Four of these hold a lance carrier's side plate at a fixed distance from the plate that it pivots on.

- The facing surfaces are 51 mm apart and must stay parallel.
- An M8 screw passes through each part and clamps it with about 10 kN.
- Two sit 153 mm apart in an upper row, two 110 mm apart in a row 45 mm lower.
- A hand leaning on the carrier brings a moment of 240 N m, which the two rows take as push and pull.
- Air hoses of 8 mm run past, their centres 18 mm from the part's axis.
- The carrier is guided by hand, so weight counts.
- Spray.
- 80 a year.

The gap fixes the length at 51 mm, and the screw asks for a 9 mm bore. What's left to choose is the outside. The hoses allow a radius of 14 mm; I take 10, which leaves them 4 mm to move.

The moment presses each part of a row with 240 N m / 0.045 m / 2 = 2.7 kN. With the screw's 10 kN that makes 12.7 kN on an end face of 214 mm², or about 59 MPa. Aluminium 6061-T6 bears that with a wide margin, at a third of steel's weight.

Turning from 20 mm bar gives square ends, and all four can be held to the same length; otherwise the plates would be pulled out of parallel. The edges are broken by 0.4 mm, so no burr lifts a face. Anodising protects it from the spray.

The part in build123d (millimetres):

```python
"""Stand-off."""

from math import radians, tan
from build123d import *

BRACKET_T = 30
BRACKET_OUT = -235
SWIVEL_GAP = 12
FRAME_RIGHT = -128
COVER_T = 1.5
SIDE_OUT = FRAME_RIGHT + 2 * COVER_T
SEAT_D = 9
SEAT_RELIEF = 2.5
SEAT_SLOPE = 2 * tan(radians(30))
SADDLE_T = 5
BACKING_T = 12
SADDLE_FACE = BRACKET_OUT + BRACKET_T + SWIVEL_GAP
CLEARANCE = {4: 4.5, 5: 5.5, 6: 6.6, 8: 9, 10: 11, 12: 13.5, 16: 17.5}


def outline(points, plane=Plane.XY):
    """A closed sketch through (x, y) or (x, y, corner radius)."""
    with BuildSketch(plane) as sketch:
        Polygon(*[p[:2] for p in points], align=None)
        for x, y, *radius in points:
            if radius and radius[0]:
                fillet(sketch.vertices().sort_by_distance((x, y, 0))[0], radius[0])
    return sketch.sketch


def chamfered(profile):
    """Corners (radius, z) of a turned profile, given as (diameter, z) or (diameter, z, chamfer)."""
    points, out = [Vector(p[0] / 2, p[1]) for p in profile], []
    for k, (point, given) in enumerate(zip(points, profile)):
        ends = [point + (points[(k + way) % len(points)] - point).normalized() * given[2] for way in (-1, 1)] if len(given) > 2 else [point]
        out += [(end.X, end.Y) for end in ends]
    return out


def half_section(profile):
    return outline(chamfered(profile), Plane.XZ)


def sleeve(outer, inner, length, edge=0.4):
    """The profile of a plain turned ring or tube."""
    return [(inner, 0, edge), (outer, 0, edge), (outer, length, edge), (inner, length, edge)]


def cone_at(d, screwed):
    """How deep in a threaded port with a conical seat that seat has the diameter d; screwed is the thread's depth."""
    return screwed + SEAT_RELIEF + (SEAT_D - d) / SEAT_SLOPE


def core_size(bore):
    return round((bore.d - bore.pitch) * 20) / 20


def drill(bores):
    """Cuts holes into the part being built. A blind thread is drilled three pitches deeper, and ends in the drill's point."""
    for bore in bores:
        mouth = [(bore.sink, 0), (bore.d, (bore.sink - bore.d) / 2)] if bore.sink else [(bore.d, 0)]
        foot = [(bore.d, bore.depth), (0, bore.depth)]
        if bore.seat:
            floor = cone_at(bore.seat, bore.depth)
            foot = foot[:1] + [(core_size(bore), bore.depth), (core_size(bore), floor), (bore.seat, floor), (0, cone_at(0, bore.depth))]
        elif bore.blind:
            core, depth = core_size(bore), bore.depth + 3 * bore.pitch
            foot = foot[:1] + ([(core, bore.depth), (core, depth)] if bore.pitch else []) + [(0, depth + 0.3 * core)]
        corners_rz = [(d / 2, 0, z) for d, z in [(0, 0), *mouth, *foot]]
        tool = Solid.revolve(Face(Wire.make_polygon(corners_rz)), 360, Axis.Z)
        add(Location(Plane(bore.at, z_dir=bore.along)) * tool, mode=Mode.SUBTRACT)


BACKING_FACE = SADDLE_FACE + SADDLE_T
STAND_OFF = sleeve(20, CLEARANCE[8], SIDE_OUT - BACKING_FACE - BACKING_T)
profile = STAND_OFF
bores = ()

with BuildPart() as piece:
    revolve(half_section(profile), Axis.Z)
    drill(bores)

result = piece.part
```
